In an air-operated valve, one screwed piece at the top of the gland tube has three jobs: it guides the spindle, holds down the stem packing and clamps the plastic actuator housing through disc springs. Heights are from the tube's top end.

- Tube: 20 mm outside, tapped M16 x 1 for 11 mm. Its 14 mm packing bore begins at -14.1.
- The top packing ring must be held at -14.6. It pushes up with about 320 N.
- Two disc springs, 18.3 mm bore and 35.5 mm outside, surround the tube's axis. Held down to +3.4 at their inner edge they push up with about 2.7 kN, and they need centring.
- Spindle: 7.95 mm, running in a bronze bush 8 mm inside, 11.04 mm outside and 12 mm long.
- A spring seat covers the space above, leaving room up to +9.5 and 35 mm across.
- Turning the housing to aim its ports drags on this piece with about 5 N m. It must not unscrew.
- Up to 140 °C, in greased air.
- 5,000 a year.

Packing and disc springs each need a set position, and one screw has to give both. So the sleeve has a shoulder that lands on the tube's end. The head then stands 3.4 mm above the tube and the nose ends 14.6 mm below it, whatever the fitter's torque.

The shoulder is 18 mm across and centres the springs' 18.3 mm bores. The hexagon head, 22 mm across flats, overlaps their inner edge by 1.85 mm at the flats. It is 5 mm high, which leaves 1.1 mm under the spring seat.

The bush is pressed into an 11 mm bore, 0.04 mm tight. Below it the hole is 8.5 mm, so the spindle touches only bronze. At the thread relief 72 mm² of steel remains: 2,700 / 72 = 37.5 MPa from the springs, plus the tightening load.

Turning from 303 hexagon bar gives thread, bores and head without milling. With thread lock and 20 N m it should hold to about 16 N m, against the 5 N m of aiming. This is an estimate to be tested.

The model, in FreeCAD:

```python
"""Guide sleeve. Its z = 0 is the underside of the head, 3.4 mm above the tube's top end."""

import math

import FreeCAD as App
import Part
from FreeCAD import Vector

EDGE = 0.5
BREAK = 0.3
FINE = 1
TUBE_Z = 81.5
ROD_HOLE = 8.5
PACKING_D = 14
SLEEVE_THREAD, SLEEVE_AF, SLEEVE_HEAD, SLEEVE_SHANK, SLEEVE_L = 16, 22, 5, 12, 18
SHOULDER_D, BUSH_D, BUSH_L = 18, 11, 12
CONE_T = 1.25
CONE_RISE = 0.4
FLOOR_Z = 125
SLEEVE_Z = FLOOR_Z + 2 * CONE_T + CONE_RISE
TUBE_L = FLOOR_Z - EDGE - TUBE_Z


def section(*corners):
    """An upright face through corners (r, z)."""
    points = [Vector(r, 0, z) for r, z in corners]
    return Part.Face(Part.makePolygon(points + points[:1]))


def male_thread(d, pitch, tip, shoulder):
    """Corners of a thread from its chamfered tip up to the relief under a shoulder."""
    r, root, relief = d / 2, d / 2 - 0.7 * pitch, shoulder - 1.5 * pitch
    return [(root, tip), (r, tip + 0.7 * pitch), (r, relief), (root, relief), (root, shoulder)]


def hexagon_chamfer(af, z, way):
    """Corners of the 18 degree chamfer on a hexagon's face at z, from that face outward."""
    out = af / 2 / math.cos(math.radians(30)) + 0.2
    return [(af / 2 - 0.2, z), (out, z + way * (out - af / 2 + 0.2) * math.tan(math.radians(18)))]


SLEEVE_STOP = TUBE_Z + TUBE_L - SLEEVE_Z
SLEEVE_NOSE = [(PACKING_D / 2 - 0.1 - EDGE, -SLEEVE_L), (PACKING_D / 2 - 0.1, EDGE - SLEEVE_L), (PACKING_D / 2 - 0.1, -SLEEVE_SHANK)]
SLEEVE_SCREW = male_thread(SLEEVE_THREAD, FINE, -SLEEVE_SHANK, SLEEVE_STOP)
SLEEVE_SHOULDER = [(SHOULDER_D / 2, SLEEVE_STOP), (SHOULDER_D / 2, 0)]
BUSH_SEAT = [(BUSH_D / 2 + BREAK, SLEEVE_HEAD), (BUSH_D / 2, SLEEVE_HEAD - 1), (BUSH_D / 2, SLEEVE_HEAD - BUSH_L), (ROD_HOLE / 2, SLEEVE_HEAD - BUSH_L)]

crown, corner = hexagon_chamfer(SLEEVE_AF, SLEEVE_HEAD, -1)
profile = section((ROD_HOLE / 2, -SLEEVE_L), *SLEEVE_NOSE, *SLEEVE_SCREW, *SLEEVE_SHOULDER, (corner[0], 0), corner, crown, *BUSH_SEAT)
sleeve = profile.revolve(Vector(0, 0, 0), Vector(0, 0, 1), 360)

hexagon_r = SLEEVE_AF / 2 / math.cos(math.radians(30))
points = [Vector(hexagon_r * math.cos(math.radians(a)), hexagon_r * math.sin(math.radians(a)), -SLEEVE_L) for a in range(0, 360, 60)]
hexagon = Part.Face(Part.makePolygon(points + points[:1])).extrude(Vector(0, 0, 2 * SLEEVE_L))

result = sleeve.common(hexagon)
Part.show(result)
```
